This is the main floor of a camera quadcopter. It carries the electronics and clamps four arm roots from above. Datum: floor centre, +y to the nose, mm.

- Eight posts, 5.8 in diameter, stand on it at (±9.5, ±34.5), (±15.5, 88) and (±10, -98). M3 screws reach them from below.
- Four more M3 arm screws come up at (±18.5, ±25.5) and must find their thread here.
- Controller at the centre: four M3 screws on a 30.5 square stand up from the floor and stay put when the board is off. Alternative: M2 on a 20 square.
- Transmitter centred at (0, -63.5): the same two squares, plain fixing.
- Two upright plates, 2.5 thick, have tabs 5 long and 2.6 deep, centred at y = 87. Their inner faces are 19 apart.
- Each motor lifts 20 N, 164 from its arm's screws.
- Outdoor use; low mass and cost; 3,000 a year.

The floor has many holes, moderate load and a tight price, so I rout it from 3 mm phenolic laminate. That depth holds the 2.6 mm tabs without letting them through.

The eight screws that need a thread here get press nuts, fitted from above so that tightening pulls their flanges onto the plate. Each sits in a 4.2 mm hole with a recess 5.8 mm wide and 1 mm deep, which leaves 2 mm of laminate under the flange. The other M3 and M2 holes are plain, 3.2 and 2.2 mm.

The outline follows the loads. It is about 47 mm wide over the arm roots, 39 mm at the controller's nuts, where 1.35 mm remains beside each recess, and 33 mm between them. Windows along the centre line take out mass.

The tab slots are 5.1 x 2.7 mm. A round cutter can't leave square corners, so reliefs run sideways from the slot ends and keep the end faces whole.

The model, in CadQuery:

```python
"""Middle plate."""

import math

import cadquery as cq

MIDDLE_T = 3
CAMERA_T = 2.5
M3_CLEAR, M2_CLEAR = 3.2, 2.2
NUT_HOLE = 4.2  # reamed H7
NUT_RECESS_D, NUT_RECESS_H = 5.8, 1
INNER_POST, OUTER_BOLT = (9.5, 34.5), (18.5, 25.5)
NOSE_POST, TAIL_POST = (15.5, 88), (10, -98)
BOARD_LARGE, BOARD_SMALL = 30.5, 20  # standard squares of FPV boards, M3 and M2
TRANSMITTER_Y = -63.5


def pair(point):
    return [point, (-point[0], point[1])]


def four(point):
    return pair(point) + pair((point[0], -point[1]))


def square(pitch, y=0):
    return [(a, b + y) for a, b in four((pitch / 2, pitch / 2))]


def left_and_right(half):
    """The corners of a right half, then their images across x = 0."""
    return half + [(-x, y, r) for x, y, r in reversed(half) if x]


def moved(corners, along_y):
    return [(x, y + along_y, r) for x, y, r in corners]


END_POSTS = pair(NOSE_POST) + pair(TAIL_POST)
POSTS = four(INNER_POST) + END_POSTS
FLOOR_NUTS = four(OUTER_BOLT) + square(BOARD_LARGE)
CLAMP_EDGE = [(16.5, 10.5, 1.5), (19.5, 12.5, 2), (19.5, 18.5, 3), (24, 26, 3)]
NOSE_TIP = [(17.5, 8.5, 20), (11, 15, 2.5), (6.5, 11.5, 2), (0, 12.5, 15)]
MIDDLE_TAIL = [(4.5, -100.5, 3), (7, -103, 1.2), (12, -101.5, 1.5), (13.5, -97.5, 3), (12.5, -93, 3)]
TRANSMITTER_BAY = [(13.5, -83.5, 1.5), (18.5, -81.5, 2), (18.5, -76.5, 2.5), (11.5, -70.5, 2), (12.5, -54, 2), (18.5, -49.5, 2.5), (18.5, -39.5, 4)]
STACK_BAY = [(x, -y, r) for x, y, r in reversed(CLAMP_EDGE)] + CLAMP_EDGE
CAMERA_BAY = [(17, 39.5, 4), (15, 82.5, 1.5), (20, 87, 3)] + moved(NOSE_TIP, NOSE_POST[1])
MIDDLE_OUTLINE = left_and_right(MIDDLE_TAIL + TRANSMITTER_BAY + STACK_BAY + CAMERA_BAY)
WINDOW_R = 1.5
FLOOR_SLOT = [(0, -11, WINDOW_R), (3, -8, WINDOW_R), (3, 8, WINDOW_R), (0, 11, WINDOW_R)]
FLOOR_TAIL_WINDOW = [(4, -95, WINDOW_R), (7, -82, WINDOW_R), (0, -78.5, WINDOW_R)]
FLOOR_NOSE_WINDOW = [(2, 60, WINDOW_R), (5.5, 64, WINDOW_R), (5.5, 76.5, WINDOW_R), (2, 80.5, WINDOW_R)]
MIDDLE_WINDOWS = [FLOOR_TAIL_WINDOW, moved(FLOOR_SLOT, TRANSMITTER_Y), FLOOR_SLOT, FLOOR_NOSE_WINDOW]
FLOOR_HOLE_D, FLOOR_HOLE_Y = 9.5, 26.5
CAMERA_W = 19  # a standard FPV camera; its side screws draw the tabs against the inner walls of their slots
TAB_Y, TAB_L = 87, 5
TAB_SIDE_PLAY, TAB_END_PLAY = 0.2, 0.1  # for the sheet's thickness, and between routed faces
RELIEF_D = 1.6  # T-bones in the square corners; they leave the end faces of tabs and slots whole
TAB_SLOTS = pair(((CAMERA_W + CAMERA_T + TAB_SIDE_PLAY) / 2, TAB_Y))


def outline(corners):
    """The closed wire through a table of corners, each rounded to its radius."""
    points = [cq.Vector(x, y, 0) for x, y, _ in corners]
    wire = cq.Workplane("XY")
    for i, (_, _, radius) in enumerate(corners):
        corner = points[i]
        back = (points[i - 1] - corner).normalized()
        ahead = (points(i + 1) if callable(points) else points[(i + 1) % len(points)]) - corner
        ahead = ahead.normalized()
        half_angle = back.getAngle(ahead) / 2
        setback = radius / math.tan(half_angle)
        start, end = corner + back * setback, corner + ahead * setback
        middle = corner + (back + ahead).normalized() * (radius / math.sin(half_angle) - radius)
        wire = wire.lineTo(start.x, start.y) if i else wire.moveTo(start.x, start.y)
        wire = wire.threePointArc((middle.x, middle.y), (end.x, end.y))
    return wire.close()


def tab_slots():
    """The slots for the camera plates' tabs, with a relief in each corner."""
    width, length = CAMERA_T + TAB_SIDE_PLAY, TAB_L + TAB_END_PLAY
    relief_y = (length - RELIEF_D) / 2
    reliefs = [(x, y + side * relief_y) for x, y in TAB_SLOTS for side in (-1, 1)]
    return (
        cq.Workplane("XY")
        .pushPoints(TAB_SLOTS)
        .rect(width, length)
        .extrude(MIDDLE_T)
        .union(
            cq.Workplane("XY")
            .pushPoints(reliefs)
            .slot2D(width + RELIEF_D, RELIEF_D)
            .extrude(MIDDLE_T)
        )
    )


plate = outline(MIDDLE_OUTLINE).extrude(MIDDLE_T)
for window in MIDDLE_WINDOWS:
    plate = plate.cut(outline(left_and_right(window)).extrude(MIDDLE_T))
plate = plate.cut(tab_slots())

result = (
    plate.faces(">Z")
    .workplane(origin=(0, 0, MIDDLE_T))
    .pushPoints([(0, FLOOR_HOLE_Y)])
    .hole(FLOOR_HOLE_D)
    .pushPoints(POSTS + square(BOARD_LARGE, TRANSMITTER_Y))
    .hole(M3_CLEAR)
    .pushPoints(square(BOARD_SMALL) + square(BOARD_SMALL, TRANSMITTER_Y))
    .hole(M2_CLEAR)
    .pushPoints(FLOOR_NUTS)
    .cboreHole(NUT_HOLE, NUT_RECESS_D, NUT_RECESS_H)
)
```
